A gas spring that balances a palletizing robot's lower arm sits in a steel tube housing, and this part closes the housing's rear and holds the spring's foot. The housing has a recess there, Ø168 and 16 mm deep, which steps down to Ø164. The spring's foot is a flat face 36 mm in from the housing's rear edge, with an M16 stud, 20 mm long, pointing back. The filling valve is inside the stud, so it must be reached from outside, and an M16 plug with a Ø28 collar and a 12 mm thread closes the way afterwards. The spring pushes back on this part with up to 30 kN and pulls it forward with up to 20. We make 300 a year.

The recess centres the part, but its step is too narrow to bear the pull, and nothing holds against the push. So I weld it in all round, and the seam takes the load both ways. On a 168 mm circle the seam is 528 mm long, and 30 kN comes to 57 N/mm. The disc lies flush with the housing's rear edge, so an edge that is only broken by 1 mm leaves hardly a groove to fill. From full pull to full push the load swings by 50 kN, or 95 N/mm, which is 95 N/mm² on a throat of 1 mm; a seam welded from one side stands about 36 for two million swings, and a palletizing robot makes more. So the disc's rear edge has a chamfer of 6 mm at 45°, welded full, which brings this down to 16 N/mm², below the 26 or so that such a seam stands for good. S355 welds well to the steel tube.

The disc is 167.9 mm across and 16 thick and drops into the recess. An 86 mm boss, 20 mm high, reaches inward to the spring's foot and spreads the push. One M16 thread serves both jobs: the stud enters it from inside and the plug from outside, with 2 mm left between them. On the outside a low 60 mm boss has a 36 mm counterbore, 6 deep, for the plug's collar. Everything is on one axis, so the part is finished on the lathe and painted after welding.

The part in build123d (millimetres):

```python
"""Balancer end. z = 0 is the face of the outside boss, 4 mm behind the housing's rear edge; z runs in toward the spring."""

import math
from collections import namedtuple
from build123d import *

LEAD_IN = 1
STOCK = 3
PITCH = {3: 0.5, 4: 0.7, 5: 0.8, 6: 1, 8: 1.25, 10: 1.5, 12: 1.75, 16: 2}
BALANCER_BORE = 162
Spot = namedtuple("Spot", "name at d stock cored", defaults=(STOCK, 0))  # a round face, cleaned down to at
BackSpot = namedtuple("BackSpot", "name at d stock cored")  # the same behind a wall, reached through its bore
Spigot = namedtuple("Spigot", "name at d outside height")
Bore = namedtuple("Bore", "name at d depth cored fit", defaults=(0, True))  # a fit is H7 and has a lead-in
Groove = namedtuple("Groove", "name at d width bore")
Drilled = namedtuple("Drilled", "name spots d depth flat", defaults=(False,))
Reamed = namedtuple("Reamed", "name spots d depth")
Tapped = namedtuple("Tapped", "name spots d depth")
Port = namedtuple("Port", "name spots d depth way")  # a thread of 1 mm pitch for a plug or nipple, whose core hole goes on as the way for oil or grease
Sunk = namedtuple("Sunk", "name spots d")
Turned = namedtuple("Turned", "steps bores tap edge rounds", defaults=((), None, 0.5, (0, 0)))
BALANCER_END = Turned([(60, 4), (BALANCER_BORE + 5.9, 16), (86, 20)], [(36, 6), (14, 34)], (16, 34), 1)
SEAM = 6  # the chamfer on the disc's rear edge, which is welded full


def sector(radius, start, angle):
    rim = Edge.make_circle(radius, start_angle=start, end_angle=start + angle)
    return Face(Wire([Edge.make_line((0, 0), rim @ 0), rim, Edge.make_line(rim @ 1, (0, 0))]))


def turned_outline(piece):
    """Half the section of a turned piece, as (radius, z), with its edges broken."""
    corners, z = [], 0
    for d, length in piece.steps:
        corners += [(d / 2, z), (d / 2, z + length)]
        z += length
    for d, length in (piece.bores or [(0, z)])[::-1]:
        corners += [(d / 2, z), (d / 2, z - length)]
        z -= length
    outline, rounds = [], dict(zip((0, 2 * len(piece.steps) - 1), piece.rounds))
    for k, corner in enumerate(corners):
        back, ahead = Vector(corners[k - 1]) - Vector(corner), Vector(corners[(k + 1) % len(corners)]) - Vector(corner)
        if corner[0] and ahead.cross(back).Z > 0 and min(back.length, ahead.length) > piece.edge:
            outline += [tuple(Vector(corner) + leg.normalized() * (rounds.get(k) or piece.edge))[:2] for leg in (back, ahead)]
        else:
            outline.append(corner)
    return outline


def half_section(outline):
    return Face(Wire.make_polygon([(r, 0, z) for r, z in outline]))


def drill_point(d, angle=140):
    return d / 2 / math.tan(math.radians(angle / 2))


def tap_drill(thread, depth):
    """Diameter and depth of the hole under a thread."""
    return round(thread - PITCH[thread], 1), depth + 2 * PITCH[thread]


def cut_outline(cut):
    """Half the section of what a cut takes away, as (radius, height over its point)."""
    r = cut.d / 2
    match cut:
        case Spot():
            return [(0, 0), (r, 0), (r, cut.stock + 1), (0, cut.stock + 1)]
        case BackSpot():
            return [(0, 0), (r, 0), (r, -cut.stock - 1), (0, -cut.stock - 1)]
        case Spigot():
            return [(r, 0), (cut.outside / 2, 0), (cut.outside / 2, cut.height + 1), (r - 2, cut.height + 1), (r, cut.height - LEAD_IN)]
        case Bore(fit=True):
            return [(0, -cut.depth), (r, -cut.depth), (r, -LEAD_IN), (r + LEAD_IN, 0), (0, 0)]
        case Bore() | Drilled(flat=True):
            return [(0, -cut.depth), (r, -cut.depth), (r, 1), (0, 1)]
        case Groove():
            return [(0, 0), (r, 0), (r, cut.width), (0, cut.width)]
        case Drilled():
            return [(0, -cut.depth - drill_point(cut.d)), (r, -cut.depth), (r, 1), (0, 1)]
        case Reamed():
            return [(0, -cut.depth - 1 - drill_point(cut.d - 0.2)), (r - 0.1, -cut.depth - 1), (r - 0.1, -cut.depth), (r, -cut.depth), (r, 1), (0, 1)]
        case Tapped():
            core, deep = tap_drill(cut.d, cut.depth)
            return [(0, -deep - drill_point(core)), (core / 2, -deep), (core / 2, -cut.depth), (r, -cut.depth), (r, 1), (0, 1)]
        case Port():
            return [(0, -cut.way - drill_point(cut.d - 1, 118)), (r - 0.5, -cut.way), (r - 0.5, -cut.depth), (r, -cut.depth), (r, 1), (0, 1)]
        case Sunk():
            return [(0, -r), (r, 0), (0, 0)]


shape = BALANCER_END

top = sum(length for _, length in shape.steps)
with BuildPart() as piece:
    with BuildSketch(Plane.XZ):
        Polygon(*turned_outline(shape), align=None)
        for radius, (d, _), z in zip(shape.rounds, (shape.steps[0], shape.steps[-1]), (shape.rounds[0], top - shape.rounds[1])):
            if radius:
                add(sector(radius, -90 if z == radius else 0, 90).moved(Pos(d / 2 - radius, z)))
    revolve(axis=Axis.Z)
    if shape.tap:
        revolve(half_section([(r, top + z) for r, z in cut_outline(Tapped("", [], *shape.tap))]), Axis.Z, mode=Mode.SUBTRACT)
    rim, rear = shape.steps[1][0] / 2, shape.steps[0][1]  # the disc's rear edge
    revolve(half_section([(rim - SEAM - 1, rear - 1), (rim + 1, rear - 1), (rim + 1, rear + SEAM + 1)]), Axis.Z, mode=Mode.SUBTRACT)

result = piece.part
```
